One of these on each side drives and steers a 0.6 kg boat in calm fresh water. We build 100 a year on filament printers.

Take z = 0 at the end toward the motor and z outboard along the shaft. The shaft is plain, 2 mm across, and reaches z = 5.5. A fixed motor cap, 24 x 20 mm, ends 0.5 mm short of the wheel. The wheel must stop at z = 50 or the boat won't fit its storage bin.

The water's surface lies 13 mm under the shaft. After seal losses the motor gives about 0.62 mN m at 200 rpm, in both directions, and each wheel must push with at least 0.025 N. The wheel has to come off with a hex key.

Thrust is torque over the blades' working radius, so a bigger wheel pushes less, and a smaller one barely reaches the water. At 58 mm across, the blades dip 29 - 13 = 16 mm and work at about 22 mm: 0.62 / 22 gives 0.028 N.

Eight flat blades, 17 wide and 2.5 thick, push equally both ways. The water covers about 127 degrees of the circle and the blades are 45 degrees apart, so at least two are always in.

It prints in PETG with the blades' outer ends on the bed and the 12 mm hub upright, so neither needs support. The hub carries the blades from z = 14.5 to 31.5, which leaves the set screw at z = 3.5 clear for its key.

Printed threads would wear, so the M2.5 screw runs in a brass insert. The shaft's bore is drilled 2.05 mm and 8 deep, so the shaft doesn't bottom.

CAD program (CadQuery, mm):

```python
"""Paddle wheel. z = 0 is the hub's end toward the motor."""

import cadquery as cq

LEAD_IN = 0.4
WHEEL_D, BLADES, BLADE_W, BLADE_T = 58, 8, 17, 2.5
HUB_D = 12
HUB_L = 14.5
WHEEL_BORE, WHEEL_BORE_L = 2.05, 8
SET_SCREW_D = 2.5
SET_SCREW_AT = 3.5
HUB_INSERT_D, HUB_INSERT_SINK = 3.5, 0.3
INSERT_L = 4

wheel = cq.Workplane("XY").circle(HUB_D / 2).extrude(HUB_L + BLADE_W).faces("<Z").edges().chamfer(LEAD_IN)

blade_pair = (
    cq.Workplane("XY", origin=(0, 0, HUB_L))
    .rect(WHEEL_D, BLADE_T)
    .extrude(BLADE_W)
    .edges("|Z")
    .fillet(0.6)
)
for i in range(BLADES // 2):
    wheel = wheel.union(blade_pair.rotate((0, 0, 0), (0, 0, 1), i * 360 / BLADES))

wheel = (
    wheel.faces("<Z")
    .workplane(origin=(0, 0, 0))
    .cskHole(WHEEL_BORE, WHEEL_BORE + 0.6, 90, WHEEL_BORE_L)
    .copyWorkplane(cq.Workplane("YZ", origin=(HUB_D / 2, 0, SET_SCREW_AT)))
    .cboreHole(SET_SCREW_D + 0.2, HUB_INSERT_D, HUB_INSERT_SINK + INSERT_L, HUB_D / 2)
)

result = wheel
```
